Outside a conveyor's bracket plate, a drum motor needs a housing in which fitters can change the supply cable, washed daily with foam and 80 bar jets (IP69K), 1,500 a year. With z outward from the plate and x from the shaft's axis toward the cable side, the standing shaft (30 mm, 25 mm over flats that face 25 degrees from x) ends at z = 2.5 mm with an O-ring in its face, and an M16 nipple with a 24 mm collar screws into it from inside; a lid has four 4.3 mm holes at 45 degrees to x on a 44 mm radius about x = 13.5 mm and with its screws adds 7.5 mm. It must take two M20 x 1.5 fittings, up to 27.7 mm across with 6 mm threads, one standing 20.2 mm out, a terminal strip on two M2.5 screws 24 mm apart and two M4 earth screws, within 50 mm of the plate and 90 mm of the shaft's axis.

Jets find every joint, so the box is one piece of 304, turned from bar and milled; 1,500 a year don't repay a stainless casting tool.

It is 96 mm across and 33.5 mm high, with a 78 mm cavity that lies off the shaft toward the ports, where the wires need room. The 9 mm wall leaves the M4 lid threads 3 mm of metal inside and 2 mm outside.

Two flats, 20 degrees either side of x, give the fittings' seals a plane seat. Each is 30.6 mm wide for 27.7 mm corners, and the wall behind is 6.5 mm, enough for their threads. The gland then reaches about 79 mm from the shaft's axis.

A recess 25.1 mm wide and 2.5 mm deep fits over the shaft's flats, so the box can't turn. Its floor presses the O-ring, and 6 mm of metal remains under the collar. The floor is 8.5 mm thick elsewhere, so the strip and earth threads end blind and open no path for water.

CAD program (FreeCAD, mm):

```python
"""Terminal box. The origin is the box's own centre at the plate, 13.5 mm from the shaft's axis toward the ports; z points outward."""

import math
import FreeCAD as App
import Part
from FreeCAD import Vector

SHAFT_D = 30
FLATS = 25
NIPPLE_D = 16
BOX_SEAT = 2.5  # the cable shaft's flats run on into the box and key it
BOX_D, BOX_L, BOX_OFFSET, BOX_ANGLE = 96, 33.5, 13.5, -25
BOX_BORE, BOX_FLOOR = 78, 8.5
PORT_D, PORT_Z, PORT_FLAT, PORT_ANGLES = 20, 19.5, 45.5, (20, -20)  # M20 x 1.5, EN 60423
LID_SCREW_R = 44
STRIP_X = 12
STRIP_PITCH = 8
STRIP_ANGLE = PORT_ANGLES[0]  # square to the spare port, so that the cable's cores come in past its end
Z_AXIS = Vector(0, 0, 1)
STRIP_SCREWS = [tuple(App.Rotation(Z_AXIS, STRIP_ANGLE).multVec(Vector(STRIP_X, side * 1.5 * STRIP_PITCH, 0)))[:2] for side in (-1, 1)]
EARTH_PLACES = [(-9, -27), (3, -30)]


def section(points):
    """Half section of a round piece, from corners (diameter, z)."""
    corners = [Vector(d / 2, 0, z) for d, z in points]
    return Part.Face(Part.makePolygon(corners + corners[:1]))


def polar(r, angle):
    return r * math.cos(math.radians(angle)), r * math.sin(math.radians(angle))


def spaced(count, first=0):
    return [first + 360 * i / count for i in range(count)]


def blind(d, depth, drill, drilled):
    """A tapped hole under z = 0: the thread, the drilled hole below it, and the drill's point."""
    profile = section([(0, 0), (d, 0), (d, -depth), (drill, -depth), (drill, -drilled), (0, -drilled - 0.18 * drill)])
    return profile.revolve(Vector(0, 0, 0), Z_AXIS, 360)


M4_LID = (4, 9, 3.3, 11)
M4_EARTH = (4, 5.6, 3.3, 6.8)
M25_STRIP = (2.5, 4.6, 2.05, 5.7)
LID_PLACES = [polar(LID_SCREW_R, a) for a in spaced(4, 45)]

BOX = [
    (0, 0),
    (BOX_D - 2 * 0.4, 0), (BOX_D, 0.4),
    (BOX_D, BOX_L),
    (BOX_BORE + 2 * 0.3, BOX_L), (BOX_BORE, BOX_L - 0.3),
    (BOX_BORE, BOX_FLOOR),
    (0, BOX_FLOOR),
]
BOX_HOLE, BOX_RECESS = NIPPLE_D + 0.2, (FLATS + 0.1, SHAFT_D + 0.2, 6.5)

# The seam of the outer wall lies at a port, where the flat cuts it off
box = section(BOX).revolve(Vector(0, 0, 0), Z_AXIS, 360)
box = box.rotated(Vector(0, 0, 0), Z_AXIS, PORT_ANGLES[0])

for a in PORT_ANGLES:
    flat = Part.makeBox(BOX_D, BOX_D, BOX_L + 2, Vector(PORT_FLAT, -BOX_D / 2, -1))
    box = box.cut(flat.rotated(Vector(0, 0, 0), Z_AXIS, a))
for a in PORT_ANGLES:
    box = box.cut(Part.makeCylinder(PORT_D / 2, 12, Vector(*polar(PORT_FLAT, a), PORT_Z), Vector(*polar(-1, a), 0)))

box = box.cut(Part.makeCylinder(BOX_HOLE / 2, BOX_L + 2, Vector(-BOX_OFFSET, 0, -1)))

width, height, radius = BOX_RECESS
recess = Part.makeBox(width, height, BOX_SEAT, Vector(-width / 2, -height / 2, 0))
upright = [e for e in recess.Edges if e.BoundBox.ZLength > BOX_SEAT / 2]
recess = recess.makeFillet(radius, upright)
recess = recess.rotated(Vector(0, 0, 0), Z_AXIS, -BOX_ANGLE).translated(Vector(-BOX_OFFSET, 0, 0))
box = box.cut(recess)

for p in LID_PLACES:
    box = box.cut(blind(*M4_LID).translated(Vector(*p, BOX_L)))
for p in STRIP_SCREWS:
    box = box.cut(blind(*M25_STRIP).translated(Vector(*p, BOX_FLOOR)))
for p in EARTH_PLACES:
    box = box.cut(blind(*M4_EARTH).translated(Vector(*p, BOX_FLOOR)))

result = box
Part.show(result)
```
